Floor of a laboratory sampler; it locates everything above. Datum: needle line, plate underside, mm.
- M6 posts from below at (-18, -55), (-53.5, 134); their nuts' 7.9 sleeves, 6.5 long, enter from above and centre it.
- Lug: M4 at (32, 27), (32, 40); pulls up or down, 350 N at (36, 10).
- Chassis: M5 at x 1, 24 by y 66, 84; 4 mm dowels (12.5, 68), (12.5, 85). 8 mm rod: (19, 30).
- Carousel bearing (-84, -13): 59.9 spigot, four M3 on radius 33; pulley flange 54.
- NEMA 17 motor on spacers (-84, 115.6), sliding 2 from the carousel, 5 toward it; pinion flange 16. The belt between them runs at z 1.5 to 7.5.
- 38 mm spill tube: (-125, 116).
- M3 from below: (-27, 108), (-11, 108), (-135, 142), (-105, 142).
- Also a belt cover, outer shell, bench feet and two sensor and motor leads.
- Carriage drops through x -20 to 25, y -8 to 18.
200 yearly.

Rod, dowels, posts and carousel must agree with one another, so they share one milled plate of 6061, 10 mm thick. That gives full-depth threads for M3 to M5 and room for the belt inside: two channels 8 deep clear the belt by 0.5 mm and leave a 2 mm roof.

The posts get 8 mm reamed sockets, 7 deep, so the sleeves centre before they clamp, with 6.6 mm holes below. The 8 mm rod stands in a reamed seat 6 deep. A 60 mm hole takes the bearing's spigot and passes the pulley. The pinion's opening and the four motor holes are slots with 7 mm of slide, and a pocket below gives the screw heads room.

The leads lie in a groove 5 wide and 6 deep. The spill tube stands in a 38.5 mm recess. A bay from x = -23, between y = -38 and 20, lets the carriage through.

CAD program (build123d, mm):

```python
"""Base plate."""

import math
from collections import namedtuple
from build123d import *

UP, DOWN, BACK, FRONT, RIGHT, LEFT = (0, 0, 1), (0, 0, -1), (0, 1, 0), (0, -1, 0), (1, 0, 0), (-1, 0, 0)
PITCH = {2: 0.4, 2.5: 0.45, 3: 0.5, 4: 0.7, 5: 0.8, 6: 1, 6.35: 25.4 / 28}
CLEAR = {2: 2.4, 2.5: 2.9, 3: 3.4, 4: 4.5, 5: 5.5, 6: 6.6}
SINK = {3: 6.8, 4: 9}  # ISO 10642
LEAD_IN = 0.3
PRESS = 0.03
PLATE_Z, PLATE_T = 42, 10
PLATE_LEFT, PLATE_FRONT, PLATE_STEP, PLATE_BAY = -155, -68, 20, -23
POSTS = [(-18, -55), (-53.5, 134), (36, 10)]  # front, rear, and right in the lug; the centre of mass lies between them, so the sampler rests on them unclamped
SOCKET_D = 8
LOCK_SLEEVE = 6.5
LUG_X = (27, 42)
LUG_SCREWS = [(32, 27), (32, 40)]
FEET = [(-84, -60), (29, 96), (-23, 33), (-147, 143)]
TIE_DOWNS = [(-137, -55), (-130, -53), (-136, 18), (-149, 22), (-149, 36)]
PLATE_NOTCH_X, PLATE_NOTCH_W, PLATE_NOTCH_H, PLATE_NOTCH_END = -7.5, 6, 2.5, 42  # under the step of the plate
COVER_SCREWS = [(-115, -53), (-39, -53), (-115, 45), (-38, 60), (-116, 140), (-38, 90)]
TRAY = (-84, -13)
SPIGOT_D = 60
HOUSING_SCREW_R = 33
INDEX_WIRE = (32.5, -22)
TRAY_MOTOR = (TRAY[0], TRAY[1] + 128.6)  # belt 360-2GT-6 on 20 and 80 teeth
PINION_D = 12.2
WHEEL_D = 50.4
TENSION, SLACKEN = 2, 5  # the motor slides out to tension the belt, and in to let it over the pulleys' flanges
MOTOR_SLIDE, SLIDE_AT = TENSION + SLACKEN, (TRAY_MOTOR[0], TRAY_MOTOR[1] + (TENSION - SLACKEN) / 2)
CHANNEL_W, CHANNEL_DEPTH, MOTOR_POCKET, MOTOR_POCKET_R = 6, 8, (40, 40 + MOTOR_SLIDE, 6), 4
WIRE_GROOVE, LEAD_SLOT, TOWER_RISER, TOWER_RISER_D, MOTOR_RISER, MOTOR_RISER_SIZE = (5, 6), 4, (-46, 102), 14, (-74, 143), (16, 7)  # the risers pass a JST XH plug of four ways
TOWER_RIGHT = 41
TOWER_BACK = 119
SKIN = 1.5
PORT, SIDE_SCREW, REAR_SCREW = (99, 53.5), (33, 46.5), (28, 47)
CHASSIS_SCREWS, CHASSIS_DOWELS = [(x, y) for x in (1, 24) for y in (66, 84)], [(12.5, 68), (12.5, 85)]
PANEL_X = -19
PANEL_FEET = [(PANEL_X + s * 8, 108) for s in (-1, 1)]
ROD_X, ROD_Y, ROD_D, ROD_SEAT = 19, 30, 8, 6
NEMA17 = 31
BOX_BACK = 151
BOTTLE = (-122.5, 116)
BOX_SCREW_Y = 142
BOX_FEET = (-135, -105)
CATCH_TUBE_SEAT = (38.5, 6)
CATCH_TUBE_AT = (BOTTLE[0] - 2.5, BOTTLE[1])


def polar(r, angle, about=(0, 0)):
    return about[0] + r * math.cos(math.radians(angle)), about[1] + r * math.sin(math.radians(angle))


def square(side, about=(0, 0)):
    return [(about[0] + i * side / 2, about[1] + j * side / 2) for i in (-1, 1) for j in (-1, 1)]


def outline(corners):
    """A face through corners (x, y) or (x, y, radius)."""
    spots, bends = [Vector(c[0], c[1]) for c in corners], []
    for k, c in enumerate(corners):
        p, r = spots[k], c[2] if len(c) > 2 else 0
        a, b = (spots[k - 1] - p).normalized(), (spots[(k + 1) % len(spots)] - p).normalized()
        half = math.acos(max(-1, min(1, a.dot(b)))) / 2
        bends.append((p + a * (r / math.tan(half)), p + (a + b).normalized() * (r / math.sin(half) - r), p + b * (r / math.tan(half))) if r else (p,))
    edges = []
    for here, there in zip(bends, bends[1:] + bends[:1]):
        if len(here) == 3:
            edges.append(Edge.make_three_point_arc(*here))
        if (there[0] - here[-1]).length > 1e-6:
            edges.append(Edge.make_line(here[-1], there[0]))
    face = Face(Wire(edges))
    return face if face.normal_at().Z > 0 else -face


def level(z):
    return Plane.XY.offset(z)


def half_section(profile):
    return Plane.XZ * outline(profile)


def facing(at, way):
    """The place at this point whose z points that way."""
    return Location(Plane(at, x_dir=BACK if abs(way[0]) > 0.99 else RIGHT if abs(way[0]) < 1e-9 else UP, z_dir=way))


Holes = namedtuple("Holes", "kind d points along depth through mouth")


def drilled(d, points, along, depth, through=True):
    return Holes("drill", d, points, along, depth, through, 0)


def sunk(m, points, along, depth):
    return Holes("drill", CLEAR[m], points, along, depth, True, SINK[m])


def reamed(d, points, along, depth, through=True):
    return Holes("ream", d, points, along, depth, through, d + 2 * LEAD_IN)


def pressed(d, points, along, depth, through=True):
    """Reamed undersize, for a pin or bushing of this diameter."""
    return reamed(d - PRESS, points, along, depth, through)


def tapped(m, points, along, depth, through=False):
    return Holes("tap", m, points, along, depth, through, 0)


def pilot(h):
    """Diameter and full depth of the drill that goes ahead of a tap, reamer or boring head."""
    if h.kind == "bore":
        return h.d - 0.5, h.depth
    if h.kind == "tap":
        return round((h.d - PITCH[h.d]) * 20 + 0.01) / 20, h.depth + (0 if h.through else 2 * PITCH[h.d])
    return (round((h.d - 0.2) * 20) / 20, h.depth + (0 if h.through else 0.6)) if h.kind == "ream" else (h.d, h.depth)


def cut_holes(*groups):
    """Sinks these holes into the part that is being built."""
    for h in groups:
        core, deep = pilot(h)
        mouth = [(0, 0.2), (h.mouth / 2, 0.2), (h.mouth / 2, 0), (h.d / 2, (h.d - h.mouth) / 2)] if h.mouth else [(0, 0.2), (h.d / 2, 0.2)]
        end = [(h.d / 2, -h.depth), (core / 2, -h.depth), (core / 2, -deep), (0, -deep)] if deep > h.depth else [(h.d / 2, -h.depth), (0, -h.depth)]
        tool = Solid.revolve(half_section(mouth + end), 360, Axis.Z)
        add([facing(p, tuple(-Vector(h.along))) * tool for p in h.points], mode=Mode.SUBTRACT)


def at_z(points, z):
    return [(x, y, z) for x, y in points]


PLATE_RIGHT, PLATE_BACK = TOWER_RIGHT - SKIN, TOWER_BACK - SKIN
PLATE_EAR, PLATE_BAY_FRONT, PLATE_BAY_BACK = (-2, -54), -38, (0, 26)
PORT_BAY_X, PORT_BAY_Y, PLATE_SHOULDER = 34, (PORT[0] - 10, PORT[0] + 10), (-24, -57)
PLATE_OUTLINE = [(PLATE_LEFT, PLATE_FRONT, 6), (PLATE_EAR[0], PLATE_FRONT, 8), (*PLATE_EAR, 8), (PLATE_BAY, PLATE_BAY_FRONT, 10), (PLATE_BAY, PLATE_STEP, 10), (*PLATE_BAY_BACK, 10),
                 (LUG_X[0], PLATE_STEP), (PLATE_RIGHT, PLATE_STEP, 1), (PLATE_RIGHT, PORT_BAY_Y[0]), (PORT_BAY_X, PORT_BAY_Y[0], 5), (PORT_BAY_X, PORT_BAY_Y[1], 5), (PLATE_RIGHT, PORT_BAY_Y[1]),
                 (PLATE_RIGHT, PLATE_BACK, 2), (PLATE_SHOULDER[0], PLATE_BACK, 10), (PLATE_SHOULDER[1], BOX_BACK, 6), (PLATE_LEFT, BOX_BACK, 6)]
BELT_SLANT = math.degrees(math.asin((WHEEL_D - PINION_D) / 2 / math.dist(TRAY, TRAY_MOTOR)))
BELT_RUNS = [[polar(WHEEL_D / 2 - 0.3, a, TRAY), polar(PINION_D / 2, a, TRAY_MOTOR)] for a in (BELT_SLANT, 180 - BELT_SLANT)]
PINION_HOLE, INDEX_RISER = 19, polar(*INDEX_WIRE, TRAY)
WIRE_WAY_X, WIRE_PASS_X = -45, -62.5  # the groove passes between the rear post and the motor's screws
WIRE_WAY = [INDEX_RISER, (WIRE_WAY_X, -25), (WIRE_WAY_X, 90), TOWER_RISER, (WIRE_PASS_X, 120), (WIRE_PASS_X, MOTOR_RISER[1]), MOTOR_RISER]
INDEX_SLOT_WAY = [polar(SPIGOT_D / 2 - LEAD_SLOT, INDEX_WIRE[1], TRAY), INDEX_RISER]
NOTCH_WAY = [(PLATE_NOTCH_X, PLATE_STEP - PLATE_NOTCH_W), (PLATE_NOTCH_X, PLATE_NOTCH_END)]
PLATE_HOLES = {
    "sockets": reamed(SOCKET_D, at_z(POSTS[:2], PLATE_T), DOWN, LOCK_SLEEVE + 0.5, False),
    "posts": Holes("drill", CLEAR[6], at_z(POSTS[:2], 0), UP, PLATE_T, True, CLEAR[6] + 2 * LEAD_IN),
    "chassis": tapped(5, at_z(CHASSIS_SCREWS, PLATE_T), DOWN, PLATE_T, True),
    "housing": tapped(3, at_z([polar(HOUSING_SCREW_R, 90 * k, TRAY) for k in range(4)], PLATE_T), DOWN, PLATE_T, True),
    "lug": tapped(4, at_z(LUG_SCREWS, PLATE_T), DOWN, PLATE_T, True),
    "feet": tapped(4, at_z(FEET, PLATE_T), DOWN, PLATE_T, True),
    "tie-downs": tapped(4, at_z(TIE_DOWNS, PLATE_T), DOWN, PLATE_T, True),
    "dowels": pressed(4, at_z(CHASSIS_DOWELS, PLATE_T), DOWN, 6, False),
    "rod": reamed(ROD_D, [(ROD_X, ROD_Y, PLATE_T)], DOWN, ROD_SEAT, False),
    "tower wires": drilled(TOWER_RISER_D, [(*TOWER_RISER, PLATE_T)], DOWN, PLATE_T),
    "panel": sunk(3, at_z(PANEL_FEET, 0), UP, PLATE_T),
    "cover": tapped(3, at_z(COVER_SCREWS, 0), UP, 6.5),
    "reservoir": sunk(3, at_z([(x, BOX_SCREW_Y) for x in BOX_FEET], 0), UP, PLATE_T),
    "side": tapped(3, [(PLATE_RIGHT, SIDE_SCREW[0], SIDE_SCREW[1] - PLATE_Z)], LEFT, 8),
    "rear": tapped(3, [(REAR_SCREW[0], PLATE_BACK, REAR_SCREW[1] - PLATE_Z)], FRONT, 8)}

with BuildPart() as plate:
    extrude(outline(PLATE_OUTLINE), PLATE_T)
    with BuildSketch():  # the belt runs in two channels
        for a, b in BELT_RUNS:
            SlotArc(Edge.make_line(a, b), CHANNEL_W)
    extrude(amount=CHANNEL_DEPTH, mode=Mode.SUBTRACT)
    with BuildSketch():  # room for the heads of the motor screws
        with Locations(SLIDE_AT):
            RectangleRounded(*MOTOR_POCKET[:2], MOTOR_POCKET_R)
    extrude(amount=MOTOR_POCKET[2], mode=Mode.SUBTRACT)
    with BuildSketch():  # wire groove
        for a, b in zip(WIRE_WAY, WIRE_WAY[1:]):
            SlotArc(Edge.make_line(a, b), WIRE_GROOVE[0])
    extrude(amount=WIRE_GROOVE[1], mode=Mode.SUBTRACT)
    with BuildSketch():
        SlotArc(Edge.make_line(*NOTCH_WAY), PLATE_NOTCH_W)
    extrude(amount=PLATE_NOTCH_H, mode=Mode.SUBTRACT)
    with BuildSketch(level(PLATE_T)):  # seat of the catch tube
        with Locations(CATCH_TUBE_AT):
            Circle(CATCH_TUBE_SEAT[0] / 2)
    extrude(amount=-CATCH_TUBE_SEAT[1], mode=Mode.SUBTRACT)
    with BuildSketch():  # the index sensor's lead is laid in from the side, the motor's goes through with its plug on
        SlotArc(Edge.make_line(*INDEX_SLOT_WAY), LEAD_SLOT)
        with Locations(MOTOR_RISER):
            SlotOverall(*MOTOR_RISER_SIZE)
    extrude(amount=PLATE_T, mode=Mode.SUBTRACT)
    with BuildSketch():  # both pulleys pass through; the motor slides in slots to tension the belt
        with Locations(TRAY):
            Circle(SPIGOT_D / 2)
        with Locations(SLIDE_AT):
            SlotCenterToCenter(MOTOR_SLIDE, PINION_HOLE, rotation=90)
        with Locations(*square(NEMA17, SLIDE_AT)):
            SlotCenterToCenter(MOTOR_SLIDE, CLEAR[3], rotation=90)
    extrude(amount=PLATE_T, mode=Mode.SUBTRACT)
    cut_holes(*PLATE_HOLES.values())

result = plate.part
```
